- Outlet tube of a hand sprayer, with the outlet valve's seat; it carries the nozzle.
- Datum: root of the nose, on an axis that rises 15 degrees forward; (x rearward, z up).
- Body: polypropylene. Front face 16 across, square to the axis, 1.8 behind the datum. Level 5.6 mm socket, 4.6 deep, face at (20.4, -6), sealed by a 4 x 1 mm O-ring. Side grooves 1.6 high at z -1, 13.4 across, 10 between rails, ending at x 5.5.
- Along the axis: 4 mm ball, centre 1.5 behind the datum when shut, lifts 0.5, 0.26 N spring. Spinner fins 5.7 across. Bushing shank 7.0 across, from 3.6 ahead to the nose's end at 10.15, pressed in.
- Nozzle: inside thread 11.3 crest, 12.1 root, pitch 1.5; pushed off with 90 N. Beyond 6.6 its bore narrows to 9.4.
- Trigger rests under (-2.6, -9.7), 20 N.
- 13 bar.
- 1,000,000 a year.

Polypropylene again, so that its wings can be welded into the body's grooves; they are about 0.1 mm a side oversize and melt in. The mould parts down the middle, which forms the outside thread, and a single slide forms bore and valve seat without a seam.

The seat is a cone of 30 degrees a side. It touches the ball on a 3.5 mm circle, so 0.26 N holds until about 0.3 bar. The bore ahead is 6.2 mm for the fins, then 6.8 mm with a step that stops the bushing.

The thread is 11.9 mm across with 3.3 turns, and overlaps the nozzle's by 0.3 mm. The nose slims to 9 mm beyond it to pass inside the nozzle.

At the rear, a level plug with a groove squeezes the O-ring by 25%. A 1.8 mm front plate reaches down to stop the trigger, with a 7 mm wide brace behind it.

The part in CadQuery (millimetres):

```python
"""Barrel, built with z forward along the nose's axis from its root, and x up, square to it.

Side-view points (x, z) are level and upright; their origin lies in the body, 38 mm behind the nose's root and 45 mm below it.
"""

from math import cos, radians, sin, tan
import cadquery as cq

DRAFT, CORE_DRAFT, FLANK = 1, 0.6, 30  # degrees
TAPER = tan(radians(CORE_DRAFT))
TIGHT = 0.1  # press fits and the shear joint of the barrel's weld, a side
LEAD = 0.4  # their lead-ins
PLAY = 0.25  # running fits
WALL = 1.3
BODY_W = 16
CROWN_R = 3
BALL_D = 4
OUTLET_X = -17.6
OUTLET_Z = 39
OUTLET_R = 2.8
OUTLET_L = 4
PLUG_GLAND_H = 0.75
PLUG_GLAND_W = 1.4
WING_Z = 44
WING_T = 1.6
WING_END = -33
BARREL_AT, BARREL_SLOPE = (-38, 45), 15
PLATE_TOP, PLATE_FOOT = 6.6, -10
PLATE_T, BRACE_W = 1.8, 7
NOSE_R, NOSE_L, NOSE_BORE_R, SPIGOT_R, SPIGOT_AT = 5.5, 10.15, 3.4, 4.5, 6.25
NOSE_THREAD_R, NOSE_PITCH, NOSE_THREAD_W, NOSE_THREAD_AT, NOSE_TURNS = 5.95, 1.5, 0.95, 0.8, 3.3
BUSHING_AT = 3.6
VALVE_AT = -1.5
SEAT_R = 1.5
SEAT_ANGLE = 30
FIN_R = 2.85


def frame(at, slope):
    """A plane at that point of the side view, whose z axis rises by slope."""
    c, s = cos(radians(slope)), sin(radians(slope))
    return cq.Plane(origin=(at[0], 0, at[1]), xDir=(s, 0, -c), normal=(c, 0, s))


def on_barrel(a, b):
    c, s = cos(radians(BARREL_SLOPE)), sin(radians(BARREL_SLOPE))
    return BARREL_AT[0] - a * c + b * s, BARREL_AT[1] + a * s + b * c


BARREL = frame(BARREL_AT, 180 - BARREL_SLOPE)
STOP, STOP_WAY = on_barrel(0, PLATE_FOOT), (cos(radians(2)), sin(radians(2)))  # where the trigger rests under the barrel's plate
PLUG_RING = cq.Plane(origin=(OUTLET_X + OUTLET_L / 2, 0, OUTLET_Z), xDir=(0, 1, 0), normal=(1, 0, 0))


def turned(*profile):
    """A solid of revolution about z through points (r, z)."""
    return cq.Workplane("XZ").polyline(profile).close().revolve(360, (0, 0), (0, 1))


def slab(outline, width=BODY_W):
    """A side outline, given by its corners, thickened with draft to both sides of the parting."""
    return (
        cq.Workplane("XZ")
        .polyline(outline)
        .close()
        .extrude(width / 2, taper=DRAFT)
        .mirror("XZ", union=True)
    )


def peg(x, z, length, width, lead=0):
    """A round peg that runs level from (x, z) toward the rear, with a lead-in on its end."""
    part = (
        cq.Workplane("YZ", origin=(x, 0, z))
        .circle(width / 2)
        .extrude(length - lead, taper=CORE_DRAFT)
    )
    if lead:
        part = part.faces(">X").wires().toPending().extrude(lead, taper=FLANK)
    return part


def thread(root, crest, width, pitch, z, turns):
    """A right-hand ridge that starts on +x at height z."""
    sunk = root + (0.2 if root > crest else -0.2)
    foot, tip = (width / 2 + d * tan(radians(FLANK)) for d in (0.2, -abs(crest - root)))
    return (
        cq.Workplane("XZ")
        .polyline([(sunk, -foot), (crest, -tip), (crest, tip), (sunk, foot)])
        .close()
        .sweep(cq.Wire.makeHelix(pitch, pitch * turns, root), isFrenet=True)
        .translate((0, 0, z))
    )


def barrel_blank():
    own, slope = cq.Location(BARREL).inverse, cos(radians(BARREL_SLOPE))
    end, root, half = (BARREL_AT[0] - OUTLET_X) / slope + 1, on_barrel(-PLATE_T / 2, 0)[0] - 0.5, WING_T / 2 + 0.13 + TIGHT
    plate = [STOP, on_barrel(0, 10), on_barrel(-PLATE_T, 10),
             (STOP[0] + STOP_WAY[0] * PLATE_T / slope, STOP[1] + STOP_WAY[1] * PLATE_T / slope)]
    wings = [(root, WING_Z - half), (WING_END - 2 * LEAD, WING_Z - half), (WING_END, WING_Z - half + LEAD),
             (WING_END, WING_Z + half - LEAD), (WING_END - 2 * LEAD, WING_Z + half), (root + 0.4, WING_Z + half)]
    brace = [on_barrel(-PLATE_T + 0.1, PLATE_FOOT + 0.7), on_barrel(-5, -1.5), on_barrel(-PLATE_T / 2, -1.5)]

    def placed(part):
        """A part of the side view, brought into the barrel's own frame."""
        return part.val().moved(own() if callable(own) else own)

    groove = (
        cq.Workplane(PLUG_RING)
        .workplane(offset=-PLUG_GLAND_W / 2)
        .circle(OUTLET_R)
        .circle(OUTLET_R - PLUG_GLAND_H)
        .extrude(PLUG_GLAND_W)
    )
    return (
        cq.Workplane("XY", origin=(PLATE_TOP - 25 / 2, 0, 0))
        .box(25, BODY_W - 1.4, 4 * PLATE_T)
        .edges("|Z")
        .fillet(CROWN_R)
        .intersect(placed(slab(plate)))
        .union(turned((0, end), (SEAT_R + 0.8, end), (SEAT_R + 1.3, VALVE_AT - 4), (NOSE_R - 1, -1), (NOSE_R, -0.5), (NOSE_R, SPIGOT_AT),
                      (SPIGOT_R, SPIGOT_AT + 0.3), (SPIGOT_R, NOSE_L), (0, NOSE_L)))
        .union(thread(NOSE_R, NOSE_THREAD_R, NOSE_THREAD_W, NOSE_PITCH, NOSE_THREAD_AT, NOSE_TURNS))
        .union(placed(slab(wings, BODY_W - 2 * WALL - 0.3)))  # welded in the body's grooves
        .union(placed(slab(brace, BRACE_W)))  # braces the stop
        .union(placed(peg(OUTLET_X, OUTLET_Z, OUTLET_L, 2 * OUTLET_R - 0.1, lead=LEAD)))  # the plug
        .union(placed(peg(OUTLET_X - 1.5, OUTLET_Z, 1.5, 2 * OUTLET_R + 1.4)))  # its shoulder
        .cut(placed(groove))  # the groove for its O-ring
    )


def barrel_room():
    """The nose's bore with a step for the bushing, the outlet ball's conical seat, and the passage."""
    apex, rise = VALVE_AT - BALL_D / 2 / sin(radians(SEAT_ANGLE)), 1 / tan(radians(SEAT_ANGLE))
    fit, bore = NOSE_BORE_R - (NOSE_L - BUSHING_AT) * TAPER, FIN_R + PLAY
    return turned((0, NOSE_L), (NOSE_BORE_R, NOSE_L), (fit, BUSHING_AT), (bore, BUSHING_AT), (bore - 0.05, apex + (bore - 0.05) * rise),
                  (SEAT_R, apex + SEAT_R * rise), (SEAT_R - 0.6, -27), (0, -27))


result = barrel_blank().cut(barrel_room())
```
